A circlip holds a swivelling hose fitting in the inlet boss of a brake pump. Design the cover that keeps grit and water off it.

Take the boss's top face as datum. The boss is 24 mm outside, with a 20 mm recess, and the circlip's top lies 2.8 mm down in it. The fitting's stem, 8.4 mm in diameter, rises through the middle, and its arm leaves sideways about 6.5 mm up. The cover has to go on last, from the hose end, over a bead of 10.5 mm and round the bend.

The stem is turned by hand now and then and must stay free to do so. There is no pressure and no brake fluid to seal, only splashes of DOT 4. Range -40 to 120 °C. It should come off by hand for service. 20,000 a year.

Only rubber goes over the bead and round the bend, and EPDM tolerates the splashes. The hole is 8.0 mm, so it stretches by 10.5 / 8 = 1.31 on the way and then hugs the 8.4 mm stem by 0.2 mm a side. That grip is light enough for the stem to turn.

A plug 20.8 mm across presses into the 20 mm recess and holds the cover without any fastener. It goes 1.8 mm deep, 1 mm short of the circlip, and is tapered at its end for entry. The rim, 24.4 mm wide, covers the boss's top edge.

The roof slopes from the stem down to the rim. At 3.8 mm high it stays under the arm.

It is pressed in a mould that parts just under the rim, away from the stem.

CAD program (CadQuery, mm):

```python
"""Dust cover."""

import cadquery as cq

INLET_R = 12
FLANGE_D = 20
STEM_D = 8.4
COVER_RIM, COVER_H = 2, 3.8


def turned(*profile):
    """A round solid about z from its (radius, z) outline."""
    return cq.Workplane("XZ").polyline(profile).close().revolve(360, (0, 0), (0, 1))


hole, rim, plug = STEM_D / 2 - 0.2, INLET_R + 0.2, FLANGE_D / 2 + 0.4
cover = (
    turned(
        (hole, COVER_H),
        (hole + 0.8, COVER_H),
        (rim, COVER_RIM),
        (rim, 0),
        (plug, 0),
        (plug, -1.2),
        (plug - 0.6, -1.8),
        (plug - 1.8, -1.8),
        (plug - 2, 0.5),
        (hole, COVER_H - 2.2),
    )
    .edges("%CIRCLE")
    .filter(lambda e: e.radius() > rim - 0.1)
    .fillet(0.25)
)

result = cover
```
